A toy's upright worm turns two gears, one on each side of it. We need 200,000 of this gear a year, two for each toy. From the gear's axis:

- The worm's axis crosses at right angles, 16 mm away. It has one start, module 1, pitch radius 4 mm, tip radius 4.9 mm and root radius 3 mm, and is nylon. The ratio is 24:1.
- One of the two gears also drives a 24-tooth spur gear of module 1 on a parallel axis, 24 mm away.
- A connector's round eye, 3.25 mm in radius, lies parallel to the gear's axis, 16 mm above it and in the gear's plane.
- The shaft is a cross axle, 4.7 mm over the tips with 1.8 mm arms. The gear has one 8 mm step along it. This axle and the eye's own lie in round holes of 4.9 mm.
- Torque is 0.31 N·m at 11.5 rpm, and 0.95 N·m if the toy is held and the motor stalls.
- It runs dry, and children fit it by hand.

Ratio and centre distances fix 24 teeth of module 1 on a 12 mm pitch radius. The connector's eye sets the tooth height. A 0.8 mm addendum would touch it. With 0.6 mm the gap would be 16 - 12.6 - 3.25 = 0.15 mm. That is still too little: each of the two axles can shift (4.9 - 4.7)/2 = 0.1 mm in its holes, so the tips could rub the eye by up to 0.05 mm. The addendum is therefore 0.5 mm: the gap is 16 - 12.5 - 3.25 = 0.25 mm, which leaves 0.05 mm at worst. Shorter teeth also overlap less with those of the spur gear, whose addendum is 0.8 mm: the contact ratio falls from 1.18 to 1.10, and from 0.98 to 0.91 when play sets the two axles 0.2 mm further apart. Tip edges then carry the load from one tooth to the next, so smooth running and wear at that distance must be tested.

The teeth are 4.5 mm wide. A solid disc that thick would sink in the mould, so the face is dished inside the teeth, down to 1.7 mm. The hub fills the 8 mm step with 7.8 mm, which steadies the gear on its axle. Four pin holes surround it.

Acetal runs dry on a nylon worm, and moulds in one shot. At 0.31 N·m a tooth carries 26 N. On the 3.2 mm of its width that has a full root, that is 26/(3.2 × 1 × 0.34) = 24 MPa. A stall gives 73 MPa if one tooth takes it all, above the yield of about 65 MPa; how far a second tooth helps must be tested. These sums don't cover the corners at the roots. Acetal would crack first there if they were sharp, so they are rounded to 0.2 mm. Even so, the stress in them is higher than these sums show.

CAD program (CadQuery, mm):

```python
"""Crown gear. Spur teeth that stand up round a dished face; the worm runs on their rim."""

from math import acos, cos, degrees, hypot, pi, radians, sin, sqrt, tan
import cadquery as cq

PITCH = 8
PLAY = 0.2  # between neighbouring pieces, and of a shaft in its hole
DRAFT = 0.6
BEAM_T = PITCH - PLAY
HALF_T = PITCH / 2 - PLAY
HOLE_D = 4.9
RING_D = 7
AXLE_D = HOLE_D - PLAY
AXLE_ARM = 1.8
CROSS_PLAY = 0.06  # of an axle's flanks and tips in a cross hole
CROSS_ARM, CROSS_D = AXLE_ARM + CROSS_PLAY, AXLE_D + CROSS_PLAY
LAND_GRIP, LAND_L, LAND_W = 0.03, 1.2, 0.6  # four short, narrow lands grip an axle's tips: it slides under 10 to 30 N
CROSS_STRAIGHT = 5.6  # the length of a cross hole that has no draft
MODULE, PRESSURE, ADDENDUM, DEDENDUM, THINNING = 1, 20, 0.8, 1.05, 0.09
SPUR_TEETH = 24
CROWN_DISH, CROWN_ADDENDUM = [(9.6, -0.2), (12.1, 2.6)], 0.5  # the tips clear the connector's eye by 0.25, of which the axles' play can take 0.2
ROOT_FILLET = 0.2  # acetal cracks first at sharp roots


def radial(radius, angle):
    return radius * cos(radians(angle)), radius * sin(radians(angle))


def turned(profile):
    """A round body about z, from the (radius, z) corners of its section."""
    return cq.Workplane("XZ").polyline(profile).close().revolve(360, (0, 0, 0), (0, 1, 0))


def cross(plane, arm=CROSS_ARM, across=CROSS_D):
    """The section of the hole for a cross axle, drawn on a workplane."""
    r, w = across / 2, arm / 2
    c = sqrt(r**2 - w**2)
    return (
        plane.moveTo(c, -w)
        .threePointArc((r, 0), (c, w))
        .lineTo(w, w)
        .lineTo(w, c)
        .threePointArc((0, r), (-w, c))
        .lineTo(-w, w)
        .lineTo(-c, w)
        .threePointArc((-r, 0), (-c, -w))
        .lineTo(-w, -w)
        .lineTo(-w, -c)
        .threePointArc((0, -r), (w, -c))
        .lineTo(w, -w)
        .close()
    )


def lands(length, grip):
    """What stays in a cross hole to grip the axle: a low rib, its land, in each of its four tips."""
    core = cq.Workplane("XY").transformed(rotate=(0, 0, 45)).cylinder(length, (AXLE_D - grip) / 2)
    return (
        cq.Workplane("XY")
        .box(PITCH, LAND_W, length)
        .union(cq.Workplane("XY").box(LAND_W, PITCH, length))
        .cut(core)
    )


def flared_cross_hole(grip=LAND_GRIP):
    """A cross hole that the two halves of a mould form: it grips on the lands at its middle and has draft toward both mouths."""
    flare = 2 * PITCH / 2 * tan(radians(2 * DRAFT))
    straight = cross(cq.Workplane("XY", origin=(0, 0, -CROSS_STRAIGHT / 2))).extrude(CROSS_STRAIGHT)
    inner = cross(cq.Workplane("XY", origin=(0, 0, CROSS_STRAIGHT / 2)))
    mouth = cross(inner.workplane(offset=PITCH / 2), CROSS_ARM + flare, CROSS_D + flare).loft()
    return straight.union(mouth).union(mouth.mirror("XY")).cut(lands(LAND_L, grip))


def gear_teeth(teeth, module, height, tip=ADDENDUM, root=DEDENDUM, thinning=THINNING):
    """Involute teeth, the first on +x. tip and root are in modules, thinning in mm at the pitch circle."""
    pitch_r = module * teeth / 2
    base_r, tip_r, root_r = pitch_r * cos(radians(PRESSURE)), pitch_r + tip * module, pitch_r - root * module
    middle_r = (base_r + tip_r) / 2

    def half_angle(radius):
        roll, pressure = acos(min(base_r / radius, 1)), radians(PRESSURE)
        return degrees((pi * module / 2 - thinning) / (2 * pitch_r) + tan(pressure) - pressure - tan(roll) + roll)

    outline = cq.Workplane("XY").moveTo(*radial(root_r, -half_angle(root_r)))
    for k in range(teeth):

        def flank(radius, side):
            return radial(radius, k * 360 / teeth + side * half_angle(radius))

        outline = (
            outline.lineTo(*flank(base_r, -1))
            .threePointArc(flank(middle_r, -1), flank(tip_r, -1))
            .lineTo(*flank(tip_r, 1))
            .threePointArc(flank(middle_r, 1), flank(base_r, 1))
            .lineTo(*flank(root_r, 1))
        )
        if k < teeth - 1:
            outline = outline.lineTo(*radial(root_r, (k + 1) * 360 / teeth - half_angle(root_r)))
    return (
        outline.close()
        .extrude(height)
        .edges("|Z")
        .filter(lambda e: hypot(e.Center().x, e.Center().y) < root_r + ROOT_FILLET / 2)
        .fillet(ROOT_FILLET)
    )


def gear_hub():
    half = cq.Workplane("XY").circle(RING_D / 2).extrude(BEAM_T / 2, taper=DRAFT)
    return half.union(half.mirror("XY"))


(floor_r, floor_z), (lip_r, lip_z) = CROWN_DISH
holes = (
    cq.Workplane("XY", origin=(0, 0, -PITCH / 2))
    .rarray(PITCH, PITCH, 2, 2)
    .circle(HOLE_D / 2)
    .extrude(PITCH)
)

result = (
    gear_teeth(SPUR_TEETH, MODULE, HALF_T / 2 + lip_z, tip=CROWN_ADDENDUM)
    .translate((0, 0, -HALF_T / 2))
    .cut(turned([(0, floor_z), (floor_r, floor_z), (lip_r, lip_z), (lip_r, PITCH), (0, PITCH)]))
    .union(gear_hub())
    .cut(holes)
    .cut(flared_cross_hole())
)
```
